An objective turret weighing under 1.5 kg hangs below a fixed dish and is turned by hand on a ring of balls, which alone must centre it. This part holds it up and keeps the balls loaded. With the fixed dish's lower face as datum, an M6 x 1 thread goes 9.5 mm up through the dish; the turret's hub, bored 8 mm, ends 18.5 mm down. Under the hub lie a thrust washer 8 x 16 x 1 mm and a wave spring 8.5 x 12 mm, which gives its 60 N at a height of 2 mm. All this lies in a recess 20 mm across, which ends 5 mm below the spring. Turning the turret must not loosen the part. We need 12 a year.

The spring's force depends on its height, so that height must not depend on how hard someone tightens a screw. I make a shoulder stud: its shank is 18.5 + 1 + 2 = 21.5 mm long and seats on the fixed dish, which leaves the spring its 2 mm.

- **Shank:** 7.8 mm in an 8 mm bore, so it has play all round and leaves the centring to the balls.
- **Head:** 16 mm across and 4 mm thick, which covers the whole spring. A slot 1.5 mm wide takes a key.
- **Thread:** M6, ending 0.5 mm below the dish's top, with a relief at the shoulder so that it seats fully. Thread locking compound keeps it from turning with the turret.

It is turned from 303 stainless bar, which cuts cleanly and needs no coating. The 60 N is four times the turret's weight.

The model, in CadQuery:

```python
"""Turret stud, head down; the fixed dish's lower face lies at z = -111.5."""

import math
import cadquery as cq

RELIEF = 2
KEY_SLOT = (1.5, 1)
RACE_Z = -112
DISH_TOP = -102
STUD_D = 8
STUD_SEAT = -130
RACE_GAP = 0.5
THRUST_WASHER_T, TURRET_SPRING_H = 1, 2
HUB_D = 36
FINE_RELIEF = 1.3


def turned(points):
    """A section of (radius, z) points, revolved about z."""
    return cq.Workplane("XZ").polyline(points).close().revolve(360, (0, 0, 0), (0, 1, 0))


def screwed_end(d, pitch, tip, shoulder):
    """Section of a male thread, from its chamfered tip to the relief at its shoulder."""
    way, r, neck = math.copysign(1, shoulder - tip), d / 2, round(d / 2 - 0.8 * pitch, 1)
    end = shoulder - way * (RELIEF if pitch >= 1 else FINE_RELIEF)
    return [(r - 0.5, tip), (r, tip + way * 0.5), (r, end), (neck, end), (neck, shoulder)]


def key_slot(top, way=-1):
    return cq.Workplane("XY", origin=(0, 0, top + way * KEY_SLOT[1] / 2)).box(KEY_SLOT[0], 2 * HUB_D, KEY_SLOT[1])


def make_turret_stud():  # tightened on its shoulder and locked with compound; its spring loads the balls, which alone centre the turret
    r, head = STUD_D / 2 - 0.1, STUD_SEAT - THRUST_WASHER_T - TURRET_SPRING_H
    stud = turned([
        (0, head - 4),
        (8, head - 4),
        (8, head),
        (r, head),
        (r, RACE_Z + RACE_GAP),
        *screwed_end(6, 1, DISH_TOP - 0.5, RACE_Z + RACE_GAP)[::-1],
        (0, DISH_TOP - 0.5),
    ])
    return stud.cut(key_slot(head - 4, 1))


result = make_turret_stud()
```
